The hollow column of an outdoor car charger holds mains terminals that are always live. Its open top must be shut against rain, yet an electrician must be able to open it. Heights are measured down from the column's top edge.

- The column measures 180 mm across and 140 mm front to back, outside.
- A foam pad of 179 x 146 x 3 mm lies on the top edge and must stay squeezed to 2 mm.
- Each 140 mm side wall has one M4 thread, at mid-depth and 12 mm down.
- A rubber lip stands 1.5 mm out of the front wall, right up to the top.
- A cable gland crosses the front; keep above 20 mm down.
- A cabinet stands 20 mm in front of the column.
- Air of -25 to 50 °C, sun and rain, IP54.
- 2,000 are needed a year.

Rain must run off on all four sides, so I make the cap a shallow pan: 1.5 mm sheet, laser-cut and bent, then powder-coated. At 2,000 a year this needs no press tool.

The skirts reach 18.5 mm below the column's edge and stop short of the gland. Inside, the pan is 181 mm wide, 0.5 mm more than the column on each side, and the two M4 screws draw its coated side skirts against the coated walls, with no foam between. From front to back it is 149 mm. That leaves 4.5 mm before the front wall, 3 mm more than the rubber lip needs.

Across the column, the extra 1 mm is room for paint. The column is powder-coated too, and up to 0.1 mm on each of four faces would make a pan of 180 mm as much as 0.4 mm too tight to slip on. At 181 mm at least 0.6 mm of play is left, which the screws take up.

The screw holes sit 6.5 mm above the skirts' lower edge. They line up with the threads only when the cap is pressed down until the foam is 2 mm thick, so the screws set the squeeze.

The folded corners are left unwelded, with gaps of 0.2 mm between the skirts. They lie outside the column's walls, so water that gets in there drips down outside.

The part in CadQuery (millimetres):

```python
"""Column cap. Its skirts shed the rain on all four sides; the origin lies at their lower edge"""

import cadquery as cq

T = 1.5  # cabinet sheet; every sheet is bent at an inner radius of its thickness
CLEAR = {3: 3.4, 4: 4.5, 5: 5.5, 6: 6.6, 8: 8.4}  # clearance holes, ISO 273
THICK_FOAM_SET = 2
COLUMN_W = 180
COLUMN_D = 140
CAP_H = 22
CAP_D = COLUMN_D + 12
CAP_SCREW_Z = 12
CAP_PLAY = 1  # across the column, for the paint on both; the screws take up the rest
UPRIGHT = (True, True, False)


def folded(w, length, h, t):
    """A sheet at z = h, bent down to z = 0 at both ends of its width w along X."""
    outer = cq.Workplane().box(w, length, h, centered=UPRIGHT).edges("|Y and >Z").fillet(2 * t)
    inner = cq.Workplane().box(w - 2 * t, length, h - t, centered=UPRIGHT).edges("|Y and >Z").fillet(t)
    return outer.cut(inner)


def pan(w, d, h, t):
    """A sheet at z = h with its edges folded down to z = 0; the corners close to 0.2."""
    bend = 2 * t
    skirt_h = h - bend - 0.5
    sides = (
        cq.Workplane()
        .pushPoints([(-(w - t) / 2, 0), ((w - t) / 2, 0)])
        .box(t, d - 2 * t - 0.4, skirt_h, centered=UPRIGHT)
    )
    ends = (
        cq.Workplane()
        .pushPoints([(0, -(d - t) / 2), (0, (d - t) / 2)])
        .box(w, t, skirt_h, centered=UPRIGHT)
    )
    return (
        folded(w, d - 2 * bend, h, t)
        .union(folded(d, w - 2 * bend, h, t).rotate((0, 0, 0), (0, 0, 1), 90))
        .union(sides)
        .union(ends)
    )


cap_w = COLUMN_W + CAP_PLAY + 2 * T
screw_holes = (
    cq.Workplane("YZ")
    .center(0, CAP_H - T - THICK_FOAM_SET - CAP_SCREW_Z)
    .circle(CLEAR[4] / 2)
    .extrude(cap_w / 2 + 1, both=True)
)

result = pan(cap_w, CAP_D, CAP_H, T).cut(screw_holes)
```
